Crop spray is made by letting liquid fall onto a spinning disc, which flings it off as droplets. The disc hangs on a small motor under a drone.

Datum: the lower end of the motor's shaft, which points down.
- Shaft: 5 mm, with one flat over its last 8.5 mm and an M3 thread in its end.
- Liquid falls from a 5.5 mm outlet, 18.5 mm from the axis.
- Screw heads above the disc come down to 9 mm above the datum.
- The housing above is 54 mm across, with two small screw ears; the spray must leave outside its round wall.
- Speed 12,000 rpm; the motor gives 0.04 N m lasting.
- Pesticides and fertilizer solution, 0 to 45 °C.
- 40,000 a year.

Liquid that leaves a plain rim as a sheet tears into uneven drops. Small posts break the film up first, and they cost nothing extra in a mould.

The disc is 62 mm across, so its rim lies 4 mm outside the housing's round wall and runs at 0.031 × 1,257 = 39 m/s. It is 2 mm thick. An inner row of 24 teeth and an outer row of 30 stand on it, each tooth 2.2 mm across and 5 mm high. The inner row starts over 23 mm from the axis, so the feed lands inside both rows.

The hub is 9.5 mm across and 8 mm long. Its D-shaped bore takes the torque from the shaft's flat, and one M3 screw from below only holds the disc on. The hub ends 1 mm below the screw heads' level.

PA6-GF30 keeps the disc light for the motor. All teeth and the hub draw one way. Droplet size is to be tested.

The part in FreeCAD (millimetres):

```python
"""Atomizer disc. Two rows of teeth break up the film that the disc throws.

z runs up from the disc's underside; the shaft's lower end, the brief's datum, is at z = 2.
"""

import math
import FreeCAD as App
import Part
from FreeCAD import Vector

CLEAR = {3: 3.4, 4: 4.5, 5: 5.5, 6: 6.6}  # ISO 273 medium


def polar(radius, count):
    return [(radius * math.cos(a), radius * math.sin(a)) for a in (math.radians(360 * k / count) for k in range(count))]


ATOMIZER_DISC_D = 62
ATOMIZER_SHAFT = 5


def d_shape(d, z0, z1, draft):
    """A round with one flat, for a shaft that drives. It narrows by the draft from z0 down to z1."""
    r, h = d / 2, z0 - z1
    inset = h * math.tan(math.radians(draft))
    body = Part.makeCone(r - inset, r, h, Vector(0, 0, z1))
    side = Part.makePolygon([
        Vector(-d, -d, z1),
        Vector(0.8 * r - inset, -d, z1),
        Vector(0.8 * r, -d, z0),
        Vector(-d, -d, z0),
        Vector(-d, -d, z1),
    ])
    return body.common(Part.Face(side).extrude(Vector(0, 2 * d, 0)))


def posts(spots, d, z0, z1, draft):
    """A pattern of round bosses or cored holes, d across at z0."""
    h = abs(z1 - z0)
    tip = d / 2 - h * math.tan(math.radians(draft))
    return [Part.makeCone(d / 2, tip, h, Vector(x, y, z0), Vector(0, 0, z1 - z0)) for x, y in spots]


def post(d, z0, z1, draft):
    return posts([(0, 0)], d, z0, z1, draft)[0]


r = ATOMIZER_DISC_D / 2
disc = post(ATOMIZER_DISC_D, 0, 2, 2)
teeth = posts(polar(r - 2.2, 30) + polar(r - 6.5, 24), 2.2, 2, 7, 2)
hub = post(9.5, 2, 10, 1)
disc = disc.multiFuse(teeth + [hub]).removeSplitter()
disc = disc.cut(d_shape(ATOMIZER_SHAFT + 0.2, 10, 2, 0.5))
disc = disc.cut(post(CLEAR[3], 2, 0, -1))

result = disc.removeSplitter()
Part.show(result)
```
